Two webbing straps hold a patient's foot down in an ankle exerciser, one 30 mm wide and one 38 mm. Each needs a cushion between it and the fabric flap on the instep. One design should serve both, so we need 4,000 a year for 2,000 machines.

Datum: the top middle of the instep. The flap's outer surface is flat for 29.5 mm across the foot, then falls away on each side in an arc of 34 mm radius. The straps' centre lines are 63 mm apart along the foot.

On the big-toe side a 3 mm wire loop turns the strap back. Its upper bar lies 42° round the arc, and it must not press on the foot.

The strap pulls with up to 110 N in all. The cushion is sewn to strap and flap, and gets sweaty.

Foam 4 mm thick spreads the pull and still bends over the instep. The blank is laser-cut and set warm over a form with the flap's 34 mm arcs, so it lies flat on the flap without a crease.

At 44 mm it is 6 mm wider than the wider strap and 14 mm wider than the narrower, and two pads still fit side by side. Under the 30 mm strap the pressure falls from 110 / (38 × 30) = 0.10 MPa on the foam to 110 / (34 × 44) = 0.07 MPa below it at best.

The wider strap's pad is sewn on with its middle on the strap's centre line, so 3 mm of foam stand out on each side. Sewn on 12 mm nearer the toes, it would leave 19 + 12 − 22 = 9 mm of the strap on the heel side, and that end of its wire loop, with no foam under them. The narrower strap's pad sits 3 mm to the toe side of its strap's centre line and still covers that strap; 63 − 3 − 44 = 16 mm stay free between the two pads.

On the big-toe side the arc ends at 38° and runs on straight for 5 mm, which carries the foam under the loop's upper bar. The other side ends at 55°, also with a 5 mm tail.

Seams run 3 mm inside the long edges. The corners are rounded to 4.5 mm, and there is an 8 × 3 mm slit near one edge.

The part in FreeCAD (millimetres):

```python
"""Strap pad. X runs toward the toes, Y away from the big toe and Z up; "near" is the big-toe side.
The origin lies 46 mm below the flap's flat top, which runs from Y = -17 to 12.5.
The wider strap's centre line lies at X = 0 when its pad is sewn on."""

import math
import FreeCAD as App
import Part
from FreeCAD import Vector

PAD_T = 4
PAD_WIDTH = 44
PAD_SLIT, PAD_CORNER = (8, 3), 4.5
STITCH_WIDTH = 0.8
STITCH_DEPTH = 0.2
PAD_STITCH = 3
SHOULDER_Y, SHOULDER_Z, SHOULDER_R = (-17, 12.5), 12, 34  # the flap's arch, near and far, outside
PAD_ENDS = (38, 55)


def polar(r, angle):
    return r * math.cos(math.radians(angle)), r * math.sin(math.radians(angle))


NEAR, FAR = -1, 1
SIDES = (NEAR, FAR)


def band(low, high, angles, tail, x, width):
    """A strip over the arch, centred on x, between two distances outside the flap."""
    one, other = arch(low, angles, tail), arch(high, angles, tail)
    near_end, far_end = [Part.LineSegment(one[k].Vertexes[k].Point, other[k].Vertexes[k].Point).toShape() for k in (0, -1)]
    section = Part.Face(Part.Wire([*one, far_end, *reversed(other), near_end]))
    section.translate(Vector(x - width / 2, 0, 0))
    return section.extrude(Vector(width, 0, 0))


def hems(width, inset):
    return [side * (width / 2 - inset) for side in SIDES]


def on_shoulder(side, out, angle):
    """A point of the instep's arch, so far outside the flap."""
    down, aside = polar(SHOULDER_R + out, angle)
    return Vector(0, SHOULDER_Y[side == FAR] + side * aside, SHOULDER_Z + down)


def arch(out, angles, tail):
    """A line over the arch, which leaves it at those angles, near and far, and runs on straight for the tail."""
    near, far = angles
    tops = [on_shoulder(side, out, 0) for side in SIDES]
    leaves = [on_shoulder(side, out, angle) for side, angle in zip(SIDES, angles)]
    ends = []
    for side, angle, leave in zip(SIDES, angles, leaves):
        run_y, run_z = polar(tail, angle)
        ends.append(leave + Vector(0, side * run_y, -run_z))
    return [
        Part.LineSegment(ends[0], leaves[0]).toShape(),
        Part.Arc(leaves[0], on_shoulder(NEAR, out, near / 2), tops[0]).toShape(),
        Part.LineSegment(tops[0], tops[1]).toShape(),
        Part.Arc(tops[1], on_shoulder(FAR, out, far / 2), leaves[1]).toShape(),
        Part.LineSegment(leaves[1], ends[1]).toShape(),
    ]


def slot(x, length, width, height):
    r, half = width / 2, (length - width) / 2
    a, b = Vector(x - half, -r, 0), Vector(x + half, -r, 0)
    c, d = Vector(x + half, r, 0), Vector(x - half, r, 0)
    outline = Part.Wire([
        Part.LineSegment(a, b).toShape(),
        Part.Arc(b, Vector(x + half + r, 0, 0), c).toShape(),
        Part.LineSegment(c, d).toShape(),
        Part.Arc(d, Vector(x - half - r, 0, 0), a).toShape(),
    ])
    return Part.Face(outline).extrude(Vector(0, 0, height))


sewn = True

pad = band(0, PAD_T, PAD_ENDS, 5, 0, PAD_WIDTH)
corners = [
    edge for edge in pad.Edges
    if isinstance(edge.Curve, Part.Line)
    and abs(edge.Length - PAD_T) < 0.01
    and abs(edge.CenterOfMass.x) > PAD_WIDTH / 2 - 0.01
]
pad = pad.makeFillet(PAD_CORNER, corners)

# The rows of stitches draw both faces in.
if sewn:
    for at in hems(PAD_WIDTH, PAD_STITCH):
        pad = pad.cut(band(PAD_T - STITCH_DEPTH, PAD_T + 1, PAD_ENDS, 6, at, STITCH_WIDTH))
        pad = pad.cut(band(-1, STITCH_DEPTH, PAD_ENDS, 6, at, STITCH_WIDTH))

pad = pad.cut(slot(PAD_WIDTH / 2 - PAD_T - PAD_SLIT[0] / 2, *PAD_SLIT, 2 * SHOULDER_R))

result = pad
Part.show(result)
```
